Under the removable water tank of a robot mop, a circuit board feeds two contacts and shines a lamp up into the tank, through a floor on which drips collect; this one piece has to keep that water off the board while letting current and light through. From the board's upper face, midway between the contacts, in mm: the floor lies from z 4.4 to 6.4 and has 5 mm holes at (±22, 0) and a 6 mm hole at (0, 11.5) above the lamp. Spring contacts, 2.6 across up to z 10.3, stand in the two smaller holes and meet the tank at z 12.7, so nothing may touch their moving tips; yearly need 20,000.

One clear silicone moulding can seal all three holes and serve as the lamp's window. Its base is a T-shaped pad 4.1 mm thick, which fills the 4.4 mm gap with 0.3 mm to spare, so the board can be screwed home without bending.

At each contact a plug 5.6 mm across is squeezed into the 5 mm hole. Above the floor it narrows to a boot that ends at z 9.6, so its mouth stands 3.2 mm above the wet floor. The 2.2 mm bore grips the 2.6 mm contact, and the boot stops 0.7 mm below the end of the barrel, clear of the moving tip.

The lamp's plug is 7.1 mm across for the 6 mm hole, tapers at the top to lead it in, and ends flush with the floor. A pocket 2.6 mm deep makes room for the lamp and leaves 3.8 mm of clear silicone above it.

CAD program (CadQuery, mm):

```python
"""Contact seal. Clear silicone between the light board and the floor under the tank: its boots plug the floor and seal round the contact pins above the wet, and a third plug is the lamp's window.

z = 0 is the board's upper face; the point midway between the contacts is (0, -10, 0) here, and the lamp is at y = 1.5."""

from math import radians, tan
import cadquery as cq

THIN = 2
DRAFT = 0.6
GAP = 0.3
WELL_Z = 65
CELL_Y = -10
STUD_X = 22
BOOT_HOLE, BOOT_TOP = 5, WELL_Z + 3.2  # the floor's hole for a contact, and the height of the boot's mouth, 3.2 above the floor's upper face
PCB = 1.6
LIGHT_Z = 57
LIGHT_Y = 1.5


def post(d, root, end, at=(0, 0), draft=DRAFT):
    """A round post or core pin, d across at its free end and drafted toward its root."""
    height = end - root
    return cq.Solid.makeCone(d / 2 + height * tan(radians(draft)), d / 2, height, cq.Vector(*at, root))


STUDS = [(-STUD_X, CELL_Y), (STUD_X, CELL_Y)]


def turned(*profile):
    return cq.Workplane("XZ").polyline(profile).close().revolve(360, (0, 0, 0), (0, 1, 0))


gap = WELL_Z - THIN - LIGHT_Z - PCB
seal = (
    cq.Workplane("XY")
    .center(0, CELL_Y)
    .slot2D(2 * STUD_X + 8, 8)
    .extrude(gap - GAP)
)
seal = seal.union(
    cq.Workplane("XY")
    .center(0, (CELL_Y + LIGHT_Y) / 2)
    .slot2D(LIGHT_Y - CELL_Y + 10, 10, 90)
    .extrude(gap - GAP)
)

plug, high = BOOT_HOLE / 2 + 0.3, BOOT_TOP - WELL_Z + THIN
boot = turned((0, -1), (plug, -1), (plug, THIN + 0.2), (1.7, high), (0, high))
for x, y in STUDS:
    seal = seal.union(boot.translate((x, y, gap)))
seal = seal.cut(
    cq.Workplane("XY").workplane(offset=-1).pushPoints(STUDS).circle(2.2 / 2).extrude(gap + high + 2)
)

window = turned((0, -1), (3.55, -1), (3.55, THIN - 0.9), (2.8, THIN), (0, THIN))
seal = seal.union(window.translate((0, LIGHT_Y, gap)))
seal = seal.cut(cq.Workplane(obj=post(6.4, -1, 2.6, (0, LIGHT_Y))))

result = seal
```
